Two identical pieces, joined at the middle of the short sides, form the wall of a ceiling fan unit, 1,205 x 595 mm outside; we need 6,000 pieces a year. Heights count from the unit's underside. The wall stands at 1.5 mm on the toe of a filter frame, 1,196 x 586 mm, that is bonded inside it. A flat lid rests on it at 235 mm, bringing 170 N of its own and a 1,110 N fitter. An 8 mm hollow seal must be squeezed by about a third under that lid. The lid's skirt takes M4 screws at height 216: at the middle and 310 mm either side on the long wall, and 100 mm from the centreline on each end. Rivets enter the ends at height 58, 281 mm off the centreline, and for an air baffle at 133, 235 mm off, plus one 11 mm off at one end. Inside pressure reaches 300 Pa. Sheet comes 2,500 mm long at most.

The full girth is 3,600 mm, too long for one sheet, so each piece is a U with one long wall and two half ends. It is laser cut and folded from 1.5 mm 5052 aluminium, which leaves 3 mm for sealant round the frame.

The lid needs a hard stop and a soft seal side by side. The top edge therefore bends over at 135 degrees: the crest of the bend, at 235 mm, carries the lid, and the flange falls inward at 45 degrees to 15 mm from the outer face, giving the seal a seat below the lid. At the top corners a notch 6 mm wide and 14 mm deep keeps the three bends apart; sealant closes it later.

Five 5.4 mm holes take clinch nuts for the skirt screws. The five 3.3 mm rivet holes are drilled after welding, so that they hold their places across the joined ends.

The part in FreeCAD (millimetres):

```python
"""Body half."""

from math import sqrt
import FreeCAD as App
import Part
from FreeCAD import Vector

SHEET, THICK = 1.5, 3  # the lid is walked on; every bend has an inside radius of one thickness
PLAY = 0.5
RIVET_HOLE = 3.3
CLINCH_HOLE = 5.4
FOOT_L, FOOT_W, TOE = 1210, 600, 2.5  # the filter frame's foot lies on 1 1/2 or 2 in tees and carries the walls
LENGTH, WIDTH = FOOT_L - 2 * TOE, FOOT_W - 2 * TOE
TOP = 238
UNDER = TOP - THICK
FLANGE, CORNER_NOTCH = 15, (6, 14)
PEAK = UNDER + 2 * SHEET * sqrt(2)  # where the outer faces of wall and flange would meet
SKIRT_X, SKIRT_Y, SKIRT_Z = (-310, 0, 310), 100, 216
FRAME_RIVET_Y = 281
FRAME_RIVET_Z = 58
END_RIVET_Y, END_RIVET_Z = (-235, -11, 235), 133
WALL_RIVETS = {side: [(-FRAME_RIVET_Y, FRAME_RIVET_Z), *[(side * y, END_RIVET_Z) for y in END_RIVET_Y if side * y < 0]]
               for side in (-1, 1)}


def folded(points, normal, t=SHEET):
    """Section of folded sheet, which lies to the left of the line through the points and bends to the left."""
    inward = [normal.cross(b - a).normalize() for a, b in zip(points, points[1:])]
    sides = []
    for depth in (0, t):
        side = []
        start = points[0] + inward[0] * depth
        radius = 2 * t - depth
        for corner, n1, n2 in zip(points[1:], inward, inward[1:]):
            centre = corner + (n1 + n2) * (2 * t / (1 + n1.dot(n2)))
            middle = (n1 + n2).normalize()
            first, last = centre - n1 * radius, centre - n2 * radius
            side.append(Part.LineSegment(start, first).toShape())
            side.append(Part.Arc(first, centre - middle * radius, last).toShape())
            start = last
        side.append(Part.LineSegment(start, points[-1] + inward[-1] * depth).toShape())
        sides.append(side)
    outside, inside = sides
    end_edge = Part.LineSegment(points[-1], points[-1] + inward[-1] * t).toShape()
    start_edge = Part.LineSegment(points[0] + inward[0] * t, points[0]).toShape()
    return Part.Face(Part.Wire(outside + [end_edge] + inside[::-1] + [start_edge]))


def pierce_wall(shape, places, normal, d):
    """Holes through the one sheet that lies at the places, square to the normal."""
    return shape.cut([Part.makeCylinder(d / 2, 4 * THICK, at - normal * (2 * THICK), normal) for at in places])


def body_wall(length):
    """A wall along x, its outside on y = 0, with its flange mitred at both ends."""
    x, slant = length / 2, sqrt(2) * FLANGE
    end = x - CORNER_NOTCH[0]
    section = folded([Vector(-end, FLANGE, PEAK - FLANGE), Vector(-end, 0, PEAK), Vector(-end, 0, SHEET)],
                     Vector(1, 0, 0))
    wall = section.extrude(Vector(2 * end, 0, 0))
    into = Vector(0, -1, -1).normalize() * SHEET
    corners = [Vector(x - PLAY, 0, PEAK), Vector(x, slant, PEAK - slant), Vector(x - PLAY - slant, slant, PEAK - slant)]
    mitre = Part.Face(Part.makePolygon(corners + corners[:1])).translated(into * -1).extrude(into * 3)
    return wall.cut([mitre, mitre.mirror(Vector(0, 0, 0), Vector(1, 0, 0))])


x, y = LENGTH / 2, WIDTH / 2
skirt = folded([Vector(-x, 0, SHEET), Vector(-x, -y, SHEET), Vector(x, -y, SHEET), Vector(x, 0, SHEET)], Vector(0, 0, 1))
body = skirt.extrude(Vector(0, 0, UNDER - CORNER_NOTCH[1] - SHEET))
walls = [body_wall(LENGTH).translated(Vector(0, -y, 0))]
for side in (-1, 1):
    end_wall = body_wall(WIDTH).rotated(Vector(0, 0, 0), Vector(0, 0, 1), side * 90)
    walls.append(end_wall.translated(Vector(side * x, 0, 0)))
body = body.multiFuse(walls)
body = body.common(Part.makeBox(2 * LENGTH, WIDTH, TOP, Vector(-LENGTH, -WIDTH, 0))).removeSplitter()

body = pierce_wall(body, [Vector(at, -y, SKIRT_Z) for at in SKIRT_X], Vector(0, 1, 0), CLINCH_HOLE)
for side, places in WALL_RIVETS.items():
    body = pierce_wall(body, [Vector(side * x, -SKIRT_Y, SKIRT_Z)], Vector(1, 0, 0), CLINCH_HOLE)
    body = pierce_wall(body, [Vector(side * x, *at) for at in places], Vector(1, 0, 0), RIVET_HOLE)

result = body
Part.show(result)
```
